We need the tube of a damper's gas reservoir, in which a sliding piston parts oil from nitrogen. Take the gas end's outer face as zero.

At the gas end sits a cap, 43.9 across, with an O-ring 40 x 2.5. It goes in from the other end, its flange face ends up 9.8 from zero, and the tube must hold it against the gas; a 41.8 mm boss on it may look out. The sliding piston is 43.75 across and 15 long, also with an O-ring. Its hollow adds 10 cm³ to the gas, and the cap's inner boss takes 2 away. With the damper extended, the gas must fill at least 49 cm³, and the piston needs 5 mm of spare travel on the oil side. The oil end takes a screwed head, M47 x 1 over 7.5, with an O-ring 11 to 15 mm in. Its valve reaches 23.3 into the tube.

Peak pressure is 75 bar. A bracket bored 50 clamps the outside. The reservoir hangs off the suspension, so keep it light.

Lightness and a sliding seal lead to 6061 tube stock, turned, honed to 44 and hard anodised. In steel the same tube would weigh 0.18 kg more.

The gas needs (49 − 10 + 2)/15.2 = 27 mm of bore. Adding 9.8 for the cap, 15 for the piston, 6.7 spare and 23.3 for the valve gives 82 mm.

Pressure pushes the cap out with 7.5 × 1,520 = 11.4 kN. An inner lip, 42 in bore and 3 thick, holds it: 28 MPa in shear and about 130 where the cap bears. The gas thus keeps the cap shut, and that end needs no thread.

The bracket fixes the outside at 50. The 3 mm wall sees 7.5 × 22/3 = 55 MPa round the tube; at the head's thread, where only 1.5 mm is left, the pull gives 50.

The thread is wider than the bore, and a cone leads from one to the other, so that all three O-rings slide in without touching a thread.

CAD program (CadQuery, mm):

```python
"""Canister. The lip at z = 0 holds the gas cap against the pressure."""

import cadquery as cq

EDGE = 0.5  # broken edge
BORE = 44
PLUG_THREAD = 47
PLUG_PITCH = 1
MOUTH_L = 9.5
GLAND_AT = 11.2
CAN_D = 50
CAN_L = 82
CAN_LIP = 42
CAN_LIP_H = 3


def mouth(z, way):
    """The threaded end of a tube that takes a plug, from the end face at z into the bore."""
    return [
        (PLUG_THREAD / 2, z),
        (PLUG_THREAD / 2, z + way * MOUTH_L),
        ((PLUG_THREAD - PLUG_PITCH) / 2, z + way * MOUTH_L),
        (BORE / 2, z + way * GLAND_AT),
    ]


canister = (
    cq.Workplane("XZ")
    .polyline(
        [
            (CAN_LIP / 2, 0),
            (CAN_D / 2 - EDGE, 0),
            (CAN_D / 2, EDGE),
            (CAN_D / 2, CAN_L - 0.3),
            (CAN_D / 2 - 0.3, CAN_L),
            *mouth(CAN_L, -1),
            (BORE / 2, CAN_LIP_H),
            (CAN_LIP / 2, CAN_LIP_H),
        ]
    )
    .close()
    .revolve(360, (0, 0, 0), (0, 1, 0))
)

result = canister
```
